This is the body of the battery housing on an underwater vehicle, ten a year. It sees 0.3 MPa from outside, in fresh and salt water.

A lid closes each end. The lids' flanges are 152.4 mm in diameter and lie 152 mm apart. Each has a 134.3 mm spigot, 10 long, with an O-ring of 2.5 mm section in a groove of 130.4 mm floor diameter, 3 to 6.4 mm from the flange, and four 4.5 mm holes on a 144 mm circle. The battery goes in on a round plate of 132 mm.

Outside, two cradles hold the body. Each is 14 mm wide with a saddle of 70 mm radius, and their outer faces are 119.6 mm apart. The housing weighs 3.5 kg complete and must not slide lengthwise when the vehicle is hauled out by its tether at 2 g. Nothing may stand out beyond the lids' diameter.

Lids, seals and cradles all want round, concentric faces, so this is a turned part, cut from drawn 6061 tube of 152.4 outside and 133.4 bore. The plate has 1.4 mm of play in that bore.

Each end is bored to 134.5 for 14 mm. That leaves (134.5 − 130.4)/2 = 2.05 mm for the 2.5 mm ring, a squeeze of 18%. A 15° lead-in saves the ring when a lid goes on.

Between two 16 mm collars the outside is turned down to 140 mm, which fits the saddles. This waist is 120 mm long, so the cradles stand just inside the collars and stop the hull both ways, with no extra part. The 3.3 mm wall left there sees 0.3·70/3.3 = 6 MPa. Nor does it buckle: even a long tube of this wall, 136.7 mm in mean diameter, stands 2·69 000/(1 − 0.33²)·(3.3/136.7)³ = 2.2 MPa from outside, seven times the load.

The collars keep the full wall of about 9 mm at the ends. That gives room for four M4 threads, 10 mm deep, outside the seal. The part is anodised against salt water.

The part in build123d (millimetres):

```python
"""Hull barrel."""

from math import cos, radians, sin, tan
from build123d import *

SEAT_L = 14
LEAD_L, LEAD_ANGLE = 2.5, 15  # lead-in of every seal seat
HULL_OD = 152.4
HULL_ID = 133.4
HULL_L = 152
HULL_SEAT, WAIST_D, COLLAR_L = 134.5, 140, 16  # seats bored H8
LID_PCD = 144
LID_THREAD = 10
SIDES = (-1, 1)


def outline(corners):
    """A polygon whose corners are (x, y) or (x, y, radius)."""
    area = sum(a[0] * b[1] - a[1] * b[0] for a, b in zip(corners, [*corners[1:], corners[0]]))
    with BuildSketch() as face:
        Polygon(*[c[:2] for c in corners[:: 1 if area > 0 else -1]], align=None)
        for x, y, radius in (c for c in corners if len(c) > 2):
            fillet(face.vertices().sort_by_distance((x, y, 0))[0], radius)
    return face.sketch


def flipped(corners):
    return [(c[0], -c[1], *c[2:]) for c in corners]


def polar(radius, angle):
    return radius * cos(radians(angle)), radius * sin(radians(angle))


def lead_mouth(seat):
    return seat + 2 * LEAD_L * tan(radians(LEAD_ANGLE))


def tube_section(outside, bore, seat, length, waist=()):
    """Half the section of a hull's tube, with a seal seat in each end."""
    end = length / 2
    half = [*waist, (outside / 2, end), (lead_mouth(seat) / 2, end), (seat / 2, end - LEAD_L), (seat / 2, end - SEAT_L), (bore / 2, end - SEAT_L)]
    return outline([*half, *flipped(half)[::-1]])


LID_SCREWS = [polar(LID_PCD / 2, 45 + 90 * i) for i in range(4)]

collar = HULL_L / 2 - COLLAR_L
with BuildPart() as barrel:
    revolve(Plane.XZ * tube_section(HULL_OD, HULL_ID, HULL_SEAT, HULL_L, [(WAIST_D / 2, collar), (HULL_OD / 2, collar)]), Axis.Z)
    with Locations(*[Plane((x, y, side * HULL_L / 2), z_dir=(0, 0, side)) for x, y in LID_SCREWS for side in SIDES]):
        CounterBoreHole(3.3 / 2, 4 / 2, LID_THREAD, LID_THREAD + 2)

result = barrel.part
```
